In a pallet robot's lift, two screw units and two guide posts have to stand upright and in the right place on the frame, without alignment by hand. They are built up on the bench and lowered in together on this piece. The origin is midway between the screw units.

- Frame: a milled steel seat 466 x 106, corners R11, with M6 threads at x 0 and ±218, y ±35, and dowel holes of 8 mm at x ±218, y 0.
- Screw units: x ±155, y 0; round feet of 91.9, each with four M6 threads 14 deep on an 80 circle at 45 degrees.
- Pedestals: x ±60, y -17; flat feet of 64, each with four M6 threads on a 48 circle at 45 degrees.
- Each pedestal's 25 mm post reaches 3 mm below its foot and has an M6 thread.
- Loads: on a screw unit 7 kN down or up; on a post 0.7 kN sideways, up to 170 above the foot.
- At most 12 mm between the frame's seat and the pedestals' feet.
- 2,000 a year.

Position matters more than strength here. So everything that locates something is milled in one set-up: the top face, the seats and the two dowel holes. The blank is laser-cut from aluminium plate, 464 x 104, which leaves 1 mm all round in the frame's seat.

Each screw unit drops into a pocket 92 across and 3 deep, and each post into one of 25 mm, also 3 deep. They centre themselves to within a tenth.

The feet are threaded from below, and the plate lies flat on the frame, so all these screws are countersunk into the underside. At 11 mm thick, 8 mm remain under the pockets. An M6 x 20 then reaches 12 into a screw unit or post, and 9 into a pedestal. A pull of 7 kN on a unit is 1.75 kN a screw.

Six plain holes take the screws to the frame, from above. One shape serves both ends of the lift: the second is turned half round.

CAD program (build123d, mm):

```python
"""Lift base. Carries two screw units and two pedestals with their guide posts; their screws come from below."""

from math import cos, radians, sin
from build123d import *

sides = (1, -1)  # left, right
ends = (-1, 1)  # nose, tail
screw_xy = 155
post_d = 25
post_x = 60
post_y = 138
pedestal_circle = 48
lift_base_l, lift_base_w, lift_base_t, recess = 464, 104, 11, 3
lift_base_bolt_x, lift_base_bolt_y = 218, 35
seat_d = 92
seat_circle = 80
metric = {3: (0.5, 3.4, 5.5, 6.7, 2.5), 4: (0.7, 4.5, 7, 9, 3), 5: (0.8, 5.5, 8.5, 11.2, 4), 6: (1, 6.6, 10, 13.4, 5), 8: (1.25, 9, 13, 17.9, 6), 10: (1.5, 11, 16, 22.4, 8),
          12: (1.75, 13.5, 18, 26.9, 10)}
dowel_d = 8
hanging = (Align.CENTER, Align.CENTER, Align.MAX)


def circle_of(d, count, start=0):
    return [(d / 2 * cos(radians(start + 360 * k / count)), d / 2 * sin(radians(start + 360 * k / count))) for k in range(count)]


def shifted(points, x, y):
    return [(u + x, v + y) for u, v in points]


def holes(points, d, z=0):
    with Locations(*[(x, y, z) for x, y in points]):
        Hole(d / 2)


def bores(places, d, depth):
    """Blind holes that run against each place's z axis."""
    with Locations(*places):
        Cylinder(d / 2, depth, align=hanging, mode=Mode.SUBTRACT)


def countersunk(places, d, depth):
    with Locations(*places):
        CounterSinkHole(metric[d][1] / 2, metric[d][3] / 2, depth, 90)


def on_top(points, z):
    return [Pos(x, y, z) for x, y in points]


def underneath(points, z):
    return [Pos(x, y, z) * Rot(180, 0, 0) for x, y in points]


lift_base_bolts = [(x, e * lift_base_bolt_y) for x in (-lift_base_bolt_x, 0, lift_base_bolt_x) for e in ends]
lift_base_dowels = [(s * lift_base_bolt_x, 0) for s in sides]
lift_base_seats = [(s * screw_xy, 0) for s in sides]
lift_base_posts = [(s * post_x, post_y - screw_xy) for s in sides]
seat_bolts = circle_of(seat_circle, 4, 45)
pedestal_bolts = circle_of(pedestal_circle, 4, 45)
lift_base_sinks = [q for middles, bolts in ((lift_base_seats, seat_bolts), (lift_base_posts, pedestal_bolts)) for x, y in middles for q in shifted(bolts, x, y)] + lift_base_posts

with BuildPart() as p:
    with BuildSketch():
        RectangleRounded(lift_base_l, lift_base_w, 10)
    extrude(amount=lift_base_t)
    bores(on_top(lift_base_seats, lift_base_t), seat_d, recess)
    bores(on_top(lift_base_posts, lift_base_t), post_d + 0.02, recess)
    countersunk(underneath(lift_base_sinks, 0), 6, lift_base_t)
    holes(lift_base_bolts, metric[6][1])
    holes(lift_base_dowels, dowel_d)

result = p.part
```
